This part closes the gap between the inner and outer walls of a honey tank and holds the stirrer's bridge. Take the centre of its top face as datum, x right and y back. The inner wall, 260 inside radius and 0.91 thick, is cut to meet its underside and welded there. The outer wall, 300 outside radius and 0.76 thick, ends 5.5 below the top. M6 bolts come down from above at (±272, ±55) for the bridge and at (±180, 212) for a lid. The bridge weighs about 440 N with all it carries and reacts 200 N m about the tank's axis. With the bridge off for washing, hot water runs over the face, and none may enter the space below, which holds a 230 V heater. The yearly need is 200.

Water must not get past the bolts, so the threads are closed-end M6 clinch nuts, pressed in from below through six 8.7 mm holes. The four bridge bolts lie at a radius of 277 mm and take 200 / (4 × 0.277) = 180 N each from the torque.

The ring is spun from 1.52 mm 304, enough for clinch nuts that ask for at least 1 mm. Spinning gives flat and skirt in one piece, without a seam at the rim. The inside corner is 4 mm, 2.6 thicknesses.

The bore is 520, flush with the inner wall's face, so the weld leaves no ledge inside. The skirt has a 300.3 inside radius, 0.3 over the outer wall, and is 20 deep. Twelve 4.1 mm rivet holes lie 12 below the top: 6.5 below the outer wall's edge and 8 above the skirt's. Wash water runs off the face and down over these rivets, and a plain blind rivet can let it seep through its core to the heater. So all twelve are 4 mm closed-end blind rivets in stainless steel, which have no open core and fit the same holes. Their grip is 1.52 + 0.3 + 0.76 = 2.6 mm.

The part in OpenSCAD (millimetres):

```openscad
// Top ring.

$fn = 96;
RING_FN = 360;

SHEET_T = 1.52;
CLINCH_6 = [8.7, 11, 4]; // shank, body, height
RIVET_HOLE = 4.1; // for 4 mm closed-end rivets, which let no wash water through to the heater
SHELL_R = 300;
RIM_Z = 875;
RING_PLAY = 0.3;
SPUN_R = 4;
SKIRT_H = 20;
RIM_RIVETS = [for (a = [0:30:330]) [a, RIM_Z - 12]];
BORE_R = 260;
BRIDGE_BOLTS = [for (x = [-272, 272], y = [-55, 55]) [x, y]];
LID_BOLTS = [[-180, 212], [180, 212]];
eps = 1;

function arc(centre, r, from, to, steps = 12) =
    [for (i = [0:steps])
        let (a = from + (to - from) * i / steps)
        centre + r * [cos(a), sin(a)]];

// A pin through the tank's wall, centred at radius r.
module radial(angle, r, z, diameter, length) {
    rotate([0, 0, angle])
        translate([0, -(r - length / 2), z])
            rotate([90, 0, 0])
                cylinder(d = diameter, h = length);
}

// A flat pan with a low rim, open in the middle.
module spun_pan(t, inside, corner, height, bore) {
    centre = [inside - corner, -t - corner];
    rotate_extrude($fn = RING_FN)
        polygon(concat(
            [[bore, 0]],
            arc(centre, corner + t, 90, 0),
            [[inside + t, -height], [inside, -height]],
            arc(centre, corner, 0, 90),
            [[bore, -t]]
        ));
}

difference() {
    spun_pan(SHEET_T, SHELL_R + RING_PLAY, SPUN_R, SKIRT_H, BORE_R);

    for (p = concat(BRIDGE_BOLTS, LID_BOLTS))
        translate([p[0], p[1], -SHEET_T - eps])
            cylinder(d = CLINCH_6[0], h = SHEET_T + 2 * eps);

    for (p = RIM_RIVETS)
        radial(p[0], SHELL_R, p[1] - RIM_Z, RIVET_HOLE, 10);
}
```
